Fitters on ladders close a busbar joint with two of these and have no torque wrench. Each must set its own clamp force, show afterwards that it has done so, and still allow later slackening and retightening. Distances run from the face that presses on the disc spring.

- Clamp force: 30 to 45 kN.
- The disc spring has a 13 mm hole.
- The shank passes a tube of 12.5 mm bore.
- A steel bar, tapped M12 x 1.75, lies from 97.4 to 114.9. A cover stands at 118.9.
- On the tool side, a cover's inner face is at 8.1. After tightening, the part must lie below it.
- Before tightening, the part may stand up to 15.6 high, in a 32 mm port.
- A clip-on tag, 1.5 thick with a 10 mm hole, limits how deep the socket goes at the first tightening.
- Indoors. Quantity: 800 a year.

The bolt has two 16 mm hexagon heads, one above the other. The fitter turns the outer one until it twists off. The inner one, 6.5 high, stays under the cover for service, and the missing outer head shows that the job is done.

The break is set by a groove 7.5 mm in diameter and 0.8 wide, right beside the inner head. With 660 MPa in shear it yields fully at π·7.5³/12 x 660 = 73 N m. At usual thread friction that gives about 38 kN, or 450 MPa in the thread. The rest of the neck is 10 mm thick. It carries the tag and leaves with the outer head.

The groove lies outside the clamped length, so it never carries the clamp force.

The shank is 114 long, with 25 mm of thread that starts 8 mm before the tapped bar. The bolt is turned from 42CrMo4 hexagon bar, hardened to class 10.9 and zinc-flake coated. The groove diameter needs close control.

The model, in OpenSCAD:

```openscad
// Shear bolt.

$fn = 96;

BOLT_D = 12;
BOLT_L = 114;
BOLT_CHAMFER = 1;
HEAD_AF = 16;
HEAD_H = 6.5;
HEAD_BEVEL = 1.5;
NECK_L = 2;
NECK_D = 10;
NOTCH_W = 0.8;
NOTCH_D = 7.5;  // shears at about 73 N m, 38 kN in the bolt

eps = 0.01;

module hex(h) {
    cylinder(r = HEAD_AF / 2 / cos(30), h = h, $fn = 6);
}

module bevelled_head() {
    r = HEAD_AF / 2 + HEAD_BEVEL;
    intersection() {
        hex(HEAD_H + eps);
        rotate_extrude()
            polygon([
                [0, -eps],
                [r, -eps],
                [r, HEAD_H - HEAD_BEVEL],
                [r - HEAD_BEVEL, HEAD_H],
                [0, HEAD_H]
            ]);
    }
}

module shank() {
    r = BOLT_D / 2;
    rotate_extrude()
        polygon([
            [0, -BOLT_L],
            [r - BOLT_CHAMFER, -BOLT_L],
            [r, -BOLT_L + BOLT_CHAMFER],
            [r, eps],
            [0, eps]
        ]);
}

union() {
    hex(HEAD_H);
    translate([0, 0, HEAD_H + NECK_L])
        bevelled_head();

    // neck, with the notch at its lower end
    translate([0, 0, HEAD_H - eps])
        cylinder(d = NOTCH_D, h = NECK_L + 2 * eps);
    translate([0, 0, HEAD_H + NOTCH_W])
        cylinder(d = NECK_D, h = NECK_L - NOTCH_W + eps);

    shank();
}
```
